At a robot's elbow one motor and its cables need a guard against knocks and dust; sealing isn't asked. Origin on the forearm's axis, straight above the elbow joint; x to the rear, z up, y across, in mm.

- Motor: centred on x = 0, z = -150; 90 square from y = 30 to -128, then 65 round to -162.
- Cables enter through the casting's wall, y = 30, at x = 92, z = -229.
- A box above reaches down to z = -53.
- Keep free for a plug, a hose and a sheet panel: x below -43, z above -215, y beyond -143.
- The plug's lead, 5 mm thick, runs up past the face and back over the top, through (-36, -196, -110) and (-36, -168, -66).
- Openings from the rim: in front for a lead and a hose, z -190 to -155; on top for a cable bundle, x 25 to 55. Both reach y = -45.
- M5 tabs, leaning in by 3°, at (-51, -118, -246), (54, 8, -300) and (114, 8, -120).

It is removed toward -y, once the plug, hose and panel are off. 600 a year.

A shell that pulls off along y can be moulded in one piece, openings included, if these run out to the rim. Both do: the front one is 44 mm wide at its end and the top one 36, so cables stay in place while the cover comes off.

It is ABS, 3 mm thick, with 3° of draft to suit the tabs. The rim stands at y = 29, 1 mm off the casting, and the face at -185, which leaves 20 mm inside past the motor.

The plug and hose need the upper front corner, so the face steps back there to y = -140. The step's side wall passes about 6 mm from the round end of the motor. It can do so only because the motor's square part ends before the step begins. The step has 2 mm radii in its corners and 5 on the other side of the wall, so the thickness stays at 3.

The top lies at z = -54, just under the box. A slanted facet between face and top makes room for the plug's lead. Three 6 mm holes take the screws. They lie across the pull, so they are drilled in a jig after moulding. The gate mark sits in a shallow dimple in the face.

CAD program (CadQuery, mm):

```python
"""Elbow cover."""

import math
import cadquery as cq

COVER_WALL = 3
COVER_DRAFT = 3
ELBOW_GATE = (26, -176)
SPRUE_D = 5
DIMPLE_D = 14
J3_MOTOR_FACE = 30
ELBOW_RIM, ELBOW_FACE = 29, -185
ELBOW_COVER = [(-62, -268), (-26, -304), (96, -304), (118, -270), (118, -90), (74, -54), (-62, -54)]
ELBOW_COVER_R = 28
ELBOW_FRONT_NOTCH = [(-60, -194), (60, -200), (60, -144), (-60, -150)]  # for the tool's lead and hose
ELBOW_STEP, ELBOW_STEP_LEVEL = [(-100, -219), (-40, -219), (-40, -20), (-100, -20)], -140  # it leaves room for the tool's plug and air elbow
ELBOW_STEP_CORNER_R = 6
ELBOW_STEP_R = 2  # in the step's corners; their outsides have one wall more
ELBOW_FACET = cq.Plane((0, ELBOW_FACE, -88), (0.7, -0.5, 0), (-0.5, -0.7, 0.55))
ELBOW_TOP_NOTCH = [(22, -50), (58, -50), (62, 60), (18, 60)]  # for the wrist's cables
LUG_T = 3
SHORT_LUG = 24
LONG_LUG = 150


def inset(outline, by):
    """The counterclockwise outline moved inward, closed."""
    points = [cq.Vector(*corner) for corner in outline]
    moved = []
    for k, point in enumerate(points):
        before, after = (point - points[k - 1]).normalized(), (points[(k + 1) % len(points)] - point).normalized()
        both = before + after
        moved.append(point + cq.Vector(-both.y, both.x) * (by / (1 + before.dot(after))))
    return moved + moved[:1]


def prism(outline, radius, by, start, end):
    """A rounded outline, moved inward, between two levels of Y; with the draft it narrows toward the end."""
    narrowing = abs(end - start) * math.tan(math.radians(COVER_DRAFT))
    foot, top = (
        cq.Sketch().polygon(inset(outline, d)).vertices().fillet(radius - d)
        for d in (by, by + narrowing)
    )
    return (
        cq.Workplane("XZ", origin=(0, start, 0))
        .placeSketch(foot, top.moved(cq.Location((0, 0, start - end))))
        .loft(ruled=True)
    )


def lug_place(outline, rim, foot, edge, along):
    """Where a lug stands, so far along that edge of a cover's rim, with its foot on that level."""
    a, b = cq.Vector(*outline[edge]), cq.Vector(*outline[(edge + 1) % len(outline)])
    run = (b - a).normalized()
    out, lean = cq.Vector(run.y, -run.x), math.radians(COVER_DRAFT)
    back = (COVER_WALL + 2 * LUG_T) / math.cos(lean) + (rim - foot + 2 * LUG_T) * math.tan(lean)
    spot = a + run * along - out * back
    return cq.Location(cq.Plane((spot.x, foot, spot.y), (out.x, 0, out.y), (0, -1, 0)))


def lug_screw(place, leg):
    """The place of the screw that holds a cover on a lug."""
    return (
        place
        * cq.Location((0, 0, 2 * LUG_T))
        * cq.Location((0, 0, 0), (0, 1, 0), -COVER_DRAFT)
        * cq.Location((2 * LUG_T + COVER_WALL, 0, leg - 8))
        * cq.Location((0, 0, 0), (0, 1, 0), 90)
    )


ELBOW_LUGS = [(lug_place(ELBOW_COVER, ELBOW_RIM, J3_MOTOR_FACE, edge, along), leg)
              for edge, along, leg in ((6, 192, LONG_LUG), (1, 80, SHORT_LUG), (3, 150, SHORT_LUG))]


def drafted_wall(wall):
    return wall / math.cos(math.radians(COVER_DRAFT))


def dimple(face, gate):
    return (
        cq.Workplane("XY", origin=(gate[0], 0, gate[1]))
        .polyline([(SPRUE_D / 2 + 0.5, face), (DIMPLE_D / 2, face), (DIMPLE_D / 2 - 1, face + 0.5), (SPRUE_D / 2 + 1, face + 0.5)])
        .close()
        .revolve(360, (0, 0), (0, 1))
    )


def elbow_shell(wall):
    """The elbow cover's outside, or with a wall the room in it."""
    step = (
        prism(ELBOW_STEP, ELBOW_STEP_CORNER_R, -drafted_wall(wall), ELBOW_FACE - 1, ELBOW_STEP_LEVEL + wall)
        .faces(">Y").edges().fillet(ELBOW_STEP_R + wall)
    )
    beyond_facet = cq.Workplane(ELBOW_FACET).workplane(offset=-wall).rect(600, 600).extrude(100)
    body = (
        prism(ELBOW_COVER, ELBOW_COVER_R, drafted_wall(wall), ELBOW_RIM, ELBOW_FACE + wall)
        .cut(beyond_facet)
        .faces().filter(lambda face: face.normalAt().y < -0.5)
        .edges().fillet(12 - wall)
    )
    skins = [each.shells().val() for each in (body, step)]

    def on_both(edge):
        """Whether the edge is one where the step's skin crosses the body's."""
        middle = cq.Vertex.makeVertex(*edge.positionAt(0.5).toTuple())
        return all(skin.distance(middle) < 0.01 for skin in skins)

    body = body.cut(step).edges().filter(on_both).fillet(ELBOW_STEP_R + COVER_WALL - wall)
    if not wall:
        body = body.cut(dimple(ELBOW_FACE, ELBOW_GATE))
    return body


front_notch = (
    cq.Workplane("YZ", origin=(-70, 0, 0))
    .polyline(ELBOW_FRONT_NOTCH).close().extrude(25)
    .edges("|X").edges("<Y").fillet(10)
)
top_notch = (
    cq.Workplane("XY", origin=(0, 0, -72))
    .polyline(ELBOW_TOP_NOTCH).close().extrude(22)
    .edges("|Z").edges("<Y").fillet(12)
)

part = elbow_shell(0).cut(elbow_shell(COVER_WALL)).cut(front_notch).cut(top_notch)

screw_hole = cq.Workplane("XY").cylinder(4 * COVER_WALL, 3).val()
for place, leg in ELBOW_LUGS:
    part = part.cut(cq.Workplane(obj=screw_hole.moved(lug_screw(place, leg))))

result = part
```
